- Common release lever of a two-pole breaker: a fault in either pole turns it and frees the catch. In a short circuit it also knocks both contacts open.
- Datum: pivot axis at mid-width; X rearward, Y up, Z across, mm; angles from X towards Y.
- Pivot: 1.5 pin in a fork 2.8 wide. It rests on a fork face at -40°, radius 4 to 6, and turns up to 16°.
- Catch: steel, Z -1.4 to -0.4, corner at radius 7.5, 157°. It presses 4.3 N towards the axis and must be free at 4°.
- Bimetals: tongues 2 wide at Z ±4.3 push from below at radius 16.5, 50°.
- Strikers: 2.2 across at X 12, Z ±4.3, rising 3.5 from Y -1.85.
- Contacts: 1.2 thick at Z ±4.3, struck at 11.5° between X 9 and 14.
- Return spring: 2.2 across, 0.33 N upward at (-5.2, -2.5).
- Auxiliaries push through side slots at (10.6, 0.4), Z ±7.9.
- The partition is open behind the pivot, as far as X 14.5 and from Y -3 to 22.5, narrowing towards the top; little gas may cross there.
- 1,000,000 a year; up to 110 °C.

Everything that can trip the breaker meets in this one moulding, so its latch nose has to keep its place. Glass-filled PBT does that; polyamide would swell with moisture.

- **Latch nose:** it overlaps the catch by 0.5 mm at a radius of 7.5 mm, so 0.5 / 7.5 rad, about 4°, frees it. The catch presses straight at the pivot and cannot turn the lever. The nose is 2.6 mm wide and meets 0.9 mm of the catch's thickness, so the pressure is 4.3 / (0.5 × 0.9) = 9.6 MPa.
- **Finger:** a round bar 2 mm thick reaches 4.9 mm to each side, over 1.6 mm of each tongue. In 4° it moves 16.5 × sin 4° = 1.15 mm.
- **Striker bar:** 4.3 x 2.5 mm. Both strikers hit it from below, and its top then hits both contacts. It ends 0.3 mm inside the case's side walls, where an auxiliary can reach it.
- **Web:** 1 mm thick between bar and finger. It stiffens both. Together with the bar and the finger's arm it covers only about a third of what the fork leaves open behind the pivot; above the finger, 9 mm of height stay open. So the lever alone does not keep gas from crossing, and short-circuit tests must show that little enough does before the mould is cut.

The part in build123d (millimetres):

```python
"""Trip lever."""

from math import acos, cos, degrees, radians, sin, sqrt
from build123d import *

DRAFT = 0.6
PLAY = 0.1
POLE = 4.3  # pole centres and case seams, each side of the middle
INNER = 7.9
CATCH_R = 12.5
CATCH_ANGLE = 104
CATCH_LONG = 10
BITE = 0.5
FORK = 1.4
PIN_D = 1.5
REST_ANGLE = -40
TAIL_UNDER = -1.5
TAIL_TOP = 1
TAIL_END = 13.8
FINGER_AT, FINGER_ANGLE, FINGER_R = 16.5, 50, 1
STROKE = 3.5
POCKET_DEEP = 4.8
CLIP_SEAT = 66
POST_Y = 75
SPRINGS = {"Contact spring": (0.45, 2.8, 8, 9.2, 6.5), "Opening spring": (0.4, 5, 9, 17, 7.4),
           "Lever spring": (0.2, 2.2, 9, 7.5, 6), "Clip spring": (0.4, 2.8, 10, 12, POST_Y - CLIP_SEAT),
           "Plunger spring": (0.2, 1.9, 17, 13.5, STROKE + POCKET_DEEP)}
LEVER_SEAT = (-5.2, -8.5)


def polar(r, angle, about=(0, 0)):
    return about[0] + r * cos(radians(angle)), about[1] + r * sin(radians(angle))


def turned(point, angle, about=(0, 0)):
    """A point (with its corner radius, if it has one) of a frame that is turned by angle and stands at about."""
    return (*polar(point[1], angle + 90, polar(point[0], angle, about)), *point[2:])


def outline(*points):
    """A face from corners (x, y) or (x, y, radius)."""
    area = sum(a[0] * b[1] - a[1] * b[0] for a, b in zip(points, points[1:] + points[:1]))
    face = Face(Wire.make_polygon([p[:2] for p in (points if area > 0 else points[::-1])]))
    for p in (p for p in points if len(p) > 2):
        face = face.fillet_2d(p[2], [face.vertices().sort_by_distance((*p[:2], 0))[0]])
    return face


def disc(r, at=(0, 0)):
    return Face(Wire.make_circle(r, Plane((*at, 0))))


def drafted(profile, z0, z1, mode=Mode.ADD, draft=DRAFT):
    """Extrudes a profile from z0, narrowing towards z1."""
    for face in profile.faces():
        solid = Solid.extrude(face.translate((0, 0, z0)), (0, 0, z1 - z0))
        if draft:
            solid = solid.draft(solid.faces().sort_by(Axis.Z)[1:-1], Plane((0, 0, z0), z_dir=(0, 0, z1 - z0)), draft)
        add(solid, mode=mode)


def straight(profile, z0, z1, mode=Mode.ADD):
    drafted(profile, z0, z1, mode, 0)


def stud(r, long, foot, way, mode=Mode.ADD):
    """A round stud or hole from foot along way, rooted a little behind it."""
    add(Solid.make_cylinder(r, long + 0.2, Plane(foot, z_dir=way).offset(-0.2)), mode=mode)


FINGER = polar(FINGER_AT, FINGER_ANGLE)
LATCH_R = sqrt(CATCH_R**2 - CATCH_LONG**2)  # the latch's load points at the pivot, so it cannot turn the lever
LATCH_ANGLE = CATCH_ANGLE + degrees(acos(LATCH_R / CATCH_R))

half, seat = FORK - PLAY, LEVER_SEAT[1] + SPRINGS["Lever spring"][4]
tail = [(9.5, TAIL_UNDER, 0.4), (TAIL_END, TAIL_UNDER, 0.4), (TAIL_END, TAIL_TOP, 0.4), (9.5, TAIL_TOP, 0.4)]
with BuildPart() as lever:
    with BuildSketch(Plane.XY.offset(-half)):
        add(outline((0, 0), *[turned((LATCH_R - 0.05, v), LATCH_ANGLE) for v in (-BITE, 1.5)], (-7, seat), (0, seat),
                    polar(3.2, REST_ANGLE), polar(5.5, REST_ANGLE), (6.5, TAIL_UNDER), (11, TAIL_UNDER), (11, 0.8), (7.2, 0.8, 1),
                    polar(0.8, -15, FINGER), polar(0.8, 165, FINGER), (4.4, 1.2, 1), (0, 1.2)))
        Circle(2)
        Circle((PIN_D + 0.15) / 2, mode=Mode.SUBTRACT)
    extrude(amount=2 * half)
    straight(outline((6, 0), (TAIL_END - 0.2, 0), (12.2, 9), FINGER), -0.5, 0.5)  # this web covers part of the opening between the poles
    for s in (-1, 1):
        drafted(outline(*tail), 0, s * (INNER - 0.3))  # both strikers hit this bar, and it hits both contacts
        drafted(disc(FINGER_R, FINGER), 0, s * (POLE + 0.6))  # both bimetals push this one along its path
    stud(0.75, 1.2, (LEVER_SEAT[0], seat, 0), (0, -1, 0))

result = lever.part
```
